An installer wires this 415 V panel socket from behind, through a cover that closes its five contacts. Datum: panel face z = 0, rearward negative; angles from the right, seen from the front.

- Bears on a flat seat at z 0; passes a 54 mm cut-out; at most 20 mm deep.
- Contacts on a 26.5 mm circle at -90° (earth), -18°, 54°, 126° and 198°. Bodies 9.5 mm (earth 11.5), ending at z -14.5, each inside an insulating tube of 12.3 mm (earth 14.3) down to z -4.5.
- Clamp screws at z -9.5 facing down, right, up, up and left. Heads 6 mm, backing out to 11.6 mm from the contact's axis; must stay captive, beyond finger reach.
- Wires to 4 mm² enter from behind, 0.6 mm off axis, away from the screw.
- Two 2.9 mm thread-forming screws at x ±19.5, y 3, tips at z -9.
- Plug push 150 N.
- 50,000 a year.

Live terminals touch it on every side, so the material is PA6 V0. Moulding forms the five chambers from the front and the funnels from the rear, with side pins for the driver holes.

- The plate is 53.5 mm across, which centres the socket in the cut-out with 0.25 mm a side.
- Each terminal has its own closed hood. A 4.8 mm hole admits a screwdriver but not the 6 mm head.
- Head slots start 7.8 mm wide and narrow rearward at 3.5° a side, so the heads find their way in during assembly.
- The chambers guide each contact's body closely, from 10 down to 9.7 mm for the 9.5 mm ones, against the tightening torque.
- A 2 mm rear wall takes the plug's push, 30 N a contact, and brings the depth to 16.5 mm.
- Screw bosses are 7 mm across with 2.3 mm pilot holes. About 6.7 mm of full thread engages, 2.3 diameters.

CAD program (CadQuery, mm):

```python
"""Terminal cover."""

from math import cos, radians, sin, tan
import cadquery as cq

DRAFT = 0.6
PLAY = 0.25
BREAK = 0.3
PITCH_R, PHASE_PIN, EARTH_PIN, EARTH = 13.25, 5, 7, -90
LIVE = [EARTH + 72 * k for k in range(1, 5)]
POLES = {EARTH: EARTH_PIN} | dict.fromkeys(LIVE, PHASE_PIN)
SEAT_T = 3
CUT_OUT_D = 54  # the hole in the panel
NOTCH_Y = 3
SCREW_X = 19.5
SCREW_D = 2.9
SCREW_L = 16
EAR_T = 4
TUBE_END = -4.5
SEAT_OVER = 7.7
COVER_D, COVER_T, HOOD_T, HEAD_SLOT, SLOT_FLARE, DRIVER_D, SCREW_BOSS_D = CUT_OUT_D - 2 * PLAY, 2, 1.6, 7.8, 3.5, 4.8, 7
BODY_OVER = 4.5
SLEEVE_END = -14.5
FLOAT = 0.1
WIRE_BORE_D = 3.6
WIRE_OFFSET = 0.6
CLAMP_Z = -9.5
CLAMP_L = 8
CLAMP_HEAD_D = 6
CLAMP_HEAD_H = 2.4
SLOPE = tan(radians(DRAFT))
SCREWS = [(side * SCREW_X, NOTCH_Y) for side in (1, -1)]
EAR_Z = SEAT_T + EAR_T
HEAD_ROOM = WIRE_BORE_D / 2 - WIRE_OFFSET + CLAMP_L + CLAMP_HEAD_H  # a terminal screw's reach with the wire bore clear


def way(angle, length=1):
    return cq.Vector(length * cos(radians(angle)), length * sin(radians(angle)), 0)


def pole(angle):
    """The place of a contact. Its screw, along x, faces right, up, left or down, whichever is nearest."""
    return cq.Location(way(angle, PITCH_R), cq.Vector(0, 0, 1), 90 * round(angle / 90))


def peg(d, base, tip, lean=DRAFT):
    """A drafted round form, d across at height base and narrowing toward tip."""
    length = abs(tip - base)
    cone = cq.Solid.makeCone(
        d / 2, d / 2 - length * tan(radians(lean)), length, cq.Vector(0, 0, base), cq.Vector(0, 0, tip - base)
    )
    return cq.Workplane(obj=cone)


def terminal_chamber(pin):
    """A nest for the insulating tube, a guide for the contact's body, and a flared slot that leads the screw's head in."""
    reach = HEAD_ROOM - (CLAMP_Z - CLAMP_HEAD_D / 2) * SLOPE
    room = cq.Workplane("XY").rect(reach, COVER_D, centered=(False, True)).extrude(SLEEVE_END, taper=DRAFT)
    slot = cq.Workplane("XY").rect(COVER_D, HEAD_SLOT).extrude(SLEEVE_END, taper=SLOT_FLARE).intersect(room)
    guide, step = pin + BODY_OVER + 2 * FLOAT + BREAK, TUBE_END - PLAY
    lead_in = cq.Solid.makeCone(guide / 2 - 0.1, guide / 2 + 0.6, 1, cq.Vector(0, 0, step - 1), cq.Vector(0, 0, 1))
    return (
        slot.union(peg(pin + SEAT_OVER, 0, step, lean=1))
        .union(peg(guide, step, SLEEVE_END, lean=1))
        .union(lead_in)
    )


def driver_hole():
    """The screwdriver's way in. It is smaller than the screw's head, which stays captive and out of a finger's reach."""
    return cq.Workplane("YZ", origin=(HEAD_ROOM, 0, CLAMP_Z)).circle(DRIVER_D / 2).extrude(COVER_D)


def wire_funnel():
    bore = cq.Workplane("XY", origin=(0, 0, rear)).circle(WIRE_BORE_D / 2 + 0.1).extrude(2 * COVER_T)
    mouth = peg(WIRE_BORE_D + 2.2, rear, rear + COVER_T, lean=45)
    return bore.union(mouth).translate((-WIRE_OFFSET, 0, 0))


rear = SLEEVE_END - COVER_T

# Plate, which centres the socket in the panel
cover = peg(COVER_D + 1, 0, -COVER_T)

# A closed hood over each terminal
for angle, pin in POLES.items():
    hood = (
        cq.Workplane("XY")
        .rect(HEAD_ROOM + COVER_T + PLAY, HEAD_SLOT + 2 * (HOOD_T - PLAY), centered=(False, True))
        .extrude(rear, taper=DRAFT)
        .union(peg(pin + BODY_OVER + 2 * (HOOD_T + PLAY), 0, rear))
        .union(peg(pin + SEAT_OVER + 2 * COVER_T, 0, TUBE_END - COVER_T))
    )
    cover = cover.union(hood.val().moved(pole(angle)))

# Two screw bosses
for x, y in SCREWS:
    cover = cover.union(peg(SCREW_BOSS_D, 0, SEAT_T - SCREW_L).translate((x, y, 0)))
    cover = cover.cut(peg(0.8 * SCREW_D, 0, EAR_Z - SCREW_L - 1).translate((x, y, 0)))
cover = cover.intersect(peg(COVER_D, 0, rear, lean=1))

# Terminal chambers, driver holes and wire funnels
for angle, pin in POLES.items():
    for tool in (terminal_chamber(pin), driver_hole(), wire_funnel()):
        cover = cover.cut(tool.val().moved(pole(angle)))

result = cover
```
